The root is the hinged end of a duct robot's arm. Take the hinge axis as datum, x toward the wheels and z outward.

The arm's backbone is a 14 x 7 mm bar. It ends at x −16 with its underside at z 17.5, and has cross holes for M3 screws at x −10 and +2, z 21. The hinge is a 6 mm pin. A crank 17 mm wide, with a hub of 7 mm radius, turns on it in the middle, and the housing leaves 28.6 mm overall. Two 30 mm rollers run outside the root on an M6 rod at x −27, z 18.

The arm swings from −5° to +22°. The housing has a deck at z −11.5 under the hinge, and lugs at x −29 to −26 with their tops at z −1. The arm should land on these about 2° beyond either limit. At worst the pin holds the arm down with 430 N. We build 60 a year.

I make it in sintered PA12, because it is a socket, a fork and a roller bracket in one, and ream the hinge's eyes in line.

The bar slides into a socket, open below, with 0.2 mm of play a side and a funnel at its mouth; two cross screws hold it. Below hang two cheeks, 5.2 mm thick, with 17.6 mm between them for the crank and 28 mm overall. The 430 N spreads over both eyes: 430 / (2 × 5.2 × 6) is about 7 MPa, easy for nylon.

The stops need no extra parts. Each cheek has a toe, 11 mm ahead of the hinge and 10.2 below it, that meets the deck at about −7°. The flat underside, 11 mm above the hinge, lands on the lugs at about +24°.

The block behind the bar is hollowed from below to save mass, leaving a 10 mm boss round the roller's rod.

The model, in CadQuery:

```python
"""Root. The hinge's axis, the brief's datum, lies here at x -58, z 80."""

from math import acos, atan2, cos, degrees, hypot, radians, sin
import cadquery as cq

PIVOT = (-58, 80)
ROLLER = (-85, 98)
SLIP = 0.2  # a side, between the bar and its socket
LEAD_IN = 0.4
BAR_X = (-74, 59)
BAR_W = 14
BAR_H = 7
BAR_Z = 101
BAR_UNDER = BAR_Z - BAR_H / 2
ROOT_X, ROOT_HALF, ROOT_Z, CHEEK_Y, CHEEK_R = (-92, -48), 14, (91, 109), 8.8, 8
ROOT_SCREWS_X = (-68, -56)
ROLLER_BOSS_D = 10


def polar(r, angle, centre=(0, 0)):
    return centre[0] + r * cos(radians(angle)), centre[1] + r * sin(radians(angle))


def lobe(workplane, centre, r, *points):
    """A round end, joined by tangents to corners that run counter-clockwise."""
    def touch(point, side):
        dx, dy = point[0] - centre[0], point[1] - centre[1]
        return degrees(atan2(dy, dx)) + side * degrees(acos(r / hypot(dx, dy)))
    first, last = touch(points[0], -1), touch(points[-1], 1)
    return (
        workplane.polyline([polar(r, first, centre), *points, polar(r, last, centre)])
        .threePointArc(polar(r, (first + last - 360) / 2, centre), polar(r, first, centre))
        .close()
    )


def block(x0, x1, half, z0, z1):
    return cq.Workplane(origin=(x0, -half, z0)).box(x1 - x0, 2 * half, z1 - z0, centered=False)


SOCKET_W, SOCKET_H = BAR_W + 2 * SLIP, BAR_H + 2 * SLIP
ROOT_HEAD_Y = -11.5

(x0, x1), (z0, z1) = ROOT_X, ROOT_Z
toe, web_x, wall = (-47, 69.8), -76, 2  # the toe is the arm's inner stop
screws = [(x, BAR_Z) for x in ROOT_SCREWS_X]

root = (
    block(x0, x1, ROOT_HALF, z0, z1)
    .edges("|Y and <X").fillet(4)
    .edges("|Y and >X and >Z").chamfer(0.8)
)
for y in (-CHEEK_Y, ROOT_HALF):
    cheek = lobe(cq.Workplane("XZ", origin=(0, y, 0)), PIVOT, CHEEK_R, toe, (x1, z0 + 1), (web_x, z0 + 1))
    root = root.union(cheek.extrude(ROOT_HALF - CHEEK_Y))

# Bores with a lead-in at the mouth.
side = cq.Workplane("XZ", origin=(0, -ROOT_HALF, 0))
root = (
    root.copyWorkplane(side)
    .pushPoints([PIVOT]).hole(6)
    .pushPoints([ROLLER]).hole(6.2)
    .faces("<Y or >Y").edges("%CIRCLE")
    .filter(lambda e: e.radius() < 3.5)
    .chamfer(LEAD_IN)
)

mouth = cq.Workplane("YZ", origin=(x1, 0, BAR_Z))
socket = mouth.rect(SOCKET_W, SOCKET_H).extrude(BAR_X[0] - SLIP - x1)
# The lead-in of a rectangular socket.
funnel = (
    cq.Workplane("YZ", origin=(x1, 0, BAR_Z))
    .rect(SOCKET_W + 2 * LEAD_IN, SOCKET_H + 2 * LEAD_IN)
    .workplane(offset=-LEAD_IN)
    .rect(SOCKET_W, SOCKET_H)
    .loft()
)
root = root.cut(socket).cut(funnel)
root = root.cut(block(BAR_X[0] + 1, x1, CHEEK_Y, z0, BAR_UNDER))

boss = cq.Workplane("XZ").center(*ROLLER).circle(ROLLER_BOSS_D / 2).extrude(ROOT_HALF, both=True)
root = root.cut(block(ROLLER[0], BAR_X[0] - wall, CHEEK_Y, z0, z1 - wall).cut(boss))  # it lightens the block from below

root = root.copyWorkplane(side).pushPoints(screws).cboreHole(3.2, 6.4, ROOT_HEAD_Y + ROOT_HALF)

result = root
```
